We need the link between a press ram and the slide of an exchangeable tool. It pushes the slide down with up to 20 kN, lifts it again, and sets the working height by 5 mm up or down, turned with a 5 mm bar.

Measure from the ram's foot. Upward, the ram has a 20 mm bore for 20 mm, then an M16 x 1.5 thread to a depth of 47. A clamp squeezes whatever stands in the first 19 mm of the bore. Downward, at the middle setting, the slide's top is 24.3 mm away and the floor of its T-slot 40.3. The slot's lips are 8 mm thick and 14 apart; under them it is 21 wide and 8 high. The tool slides in from the front. At the highest setting the part must stop against the ram's foot. 600 a year.

All surfaces but the bar holes are round, so it is turned, from 42CrMo4. The smallest section decides the steel: the lips leave room for a 13 mm neck, and 20 kN puts 151 N/mm² on it. Neck and button are induction-hardened against wear. The button is 20 mm across and 7.85 high, which leaves 0.15 mm under the lips. Its end presses on the slot's floor over 18 mm, at 79 N/mm².

Above it is a 24 mm body with six holes for the bar; a sixth of a turn moves the head 0.25 mm. The body's top lies 5 mm below the ram at the middle setting and so forms the upper stop. A plain 19.96 mm shank guides the head and gives the clamp a smooth grip away from the thread. It ends 19.5 mm above the body's top, and its bore is 20 mm deep: a shank of the full 20 mm could, within ordinary tolerances, meet the bore's floor before the body meets the ram's foot. With ±0.2 mm on either length, at least 0.1 of the 0.5 mm stays free. The thread is long enough to keep about 13 mm of full engagement at the lowest setting.

The part in OpenSCAD (millimetres):

```openscad
// Ram head. About its shoulder. The button's end drives the slide down, and its rim lifts it. The shank guides, and the thread takes the thrust.

$fn = 96;
eps = 1;

RUN = 0.04;  // play of a ground sliding face
ROOT = 0.5;  // radius in the inside corners of a piece that is quenched
BED_TOP = 58;
STROKE = 30;
// width, and what they take off the diameter
GRIND_RELIEF = [2, 1.2];
THREAD_RELIEF = [3, 2.3];
RAM_Z = 258;
RAM_THREAD = 16;
SHUT_ADJUST = 5;
SHANK_D = 20;
SHANK_DEEP = 20;
SHANK_GAP = 0.5;  // from shank to bore's floor at the upper stop, so that the body meets the ram's foot first
NECK_PLAY = 0.15;
// for the T-slot of an OTP applicator
BUTTON_D = 20;
NECK_D = 13;
BUTTON_H = 8;
NECK_H = 8;
BUTTON_LEAD = 1;
STEM_L = 44;
// from the slide's top
T_SLOT_FLOOR = -NECK_H - BUTTON_H;
SHOULDER_GAP = 1;
BUTTON_Z = [T_SLOT_FLOOR - SHOULDER_GAP, -NECK_H - NECK_PLAY - SHOULDER_GAP];  // from the ram head's shoulder
RAM_HEAD_D = 24;
TOMMY_D = 5;
TOMMY_DEEP = 5;
TOMMY_Z = 9;
TOMMY_HOLES = 6;
PLATE_T = 10;
SEAT_Z = BED_TOP + PLATE_T;
SHUT_HEIGHT = 119.7;  // OTP applicator: from the seat to the floor of the slide's T-slot, at bottom dead centre
SLIDE_SHUT = SHUT_HEIGHT - T_SLOT_FLOOR;  // the slide's top there
SLIDE_TOP = SLIDE_SHUT + STROKE;
RAM_HEAD_H = RAM_Z - SHUT_ADJUST - SEAT_Z - SLIDE_TOP - SHOULDER_GAP;  // the press is at that height in the middle of its setting
SHANK_TOP = RAM_HEAD_H + SHANK_DEEP - SHANK_GAP;
RAM_HEAD_L = RAM_HEAD_H + STEM_L;

button = BUTTON_D / 2;
body = RAM_HEAD_D / 2;
guide = (SHANK_D - RUN) / 2;
thread = RAM_THREAD / 2;
low = BUTTON_Z[0];
neck = BUTTON_Z[1];
grind_root = (SHANK_D - GRIND_RELIEF[1]) / 2;
thread_root = (RAM_THREAD - THREAD_RELIEF[1]) / 2;

// Half section, (radius, z), with ROOT in every inside corner.
module profile() {
    intersection() {
        offset(r = -ROOT) offset(delta = ROOT)
            polygon([
                // button
                [-eps, low],
                [button - BUTTON_LEAD, low],
                [button, low + BUTTON_LEAD],
                [button, neck - BUTTON_LEAD],
                [button - BUTTON_LEAD, neck],
                // neck
                [NECK_D / 2, neck],
                [NECK_D / 2, 0],
                // body
                [body - 0.5, 0],
                [body, 0.5],
                [body, RAM_HEAD_H - 0.5],
                [body - 0.5, RAM_HEAD_H],
                // grinding relief and shank
                [grind_root, RAM_HEAD_H],
                [grind_root, RAM_HEAD_H + GRIND_RELIEF[0]],
                [guide, RAM_HEAD_H + GRIND_RELIEF[0]],
                [guide, SHANK_TOP - 0.5],
                [guide - 0.5, SHANK_TOP],
                // thread relief and thread
                [thread_root, SHANK_TOP],
                [thread_root, SHANK_TOP + THREAD_RELIEF[0]],
                [thread, SHANK_TOP + THREAD_RELIEF[0]],
                [thread, RAM_HEAD_L - 1.2],
                [thread - 1.2, RAM_HEAD_L],
                [-eps, RAM_HEAD_L]
            ]);
        translate([0, low - eps])
            square([body + eps, RAM_HEAD_L - low + 2 * eps]);
    }
}

module tommy_holes() {
    for (i = [0 : TOMMY_HOLES - 1])
        rotate([0, 0, i * 360 / TOMMY_HOLES])
            translate([body - TOMMY_DEEP, 0, TOMMY_Z])
                rotate([0, 90, 0])
                    cylinder(d = TOMMY_D, h = TOMMY_DEEP + eps);
}

difference() {
    rotate_extrude() profile();
    tommy_holes();
}
```
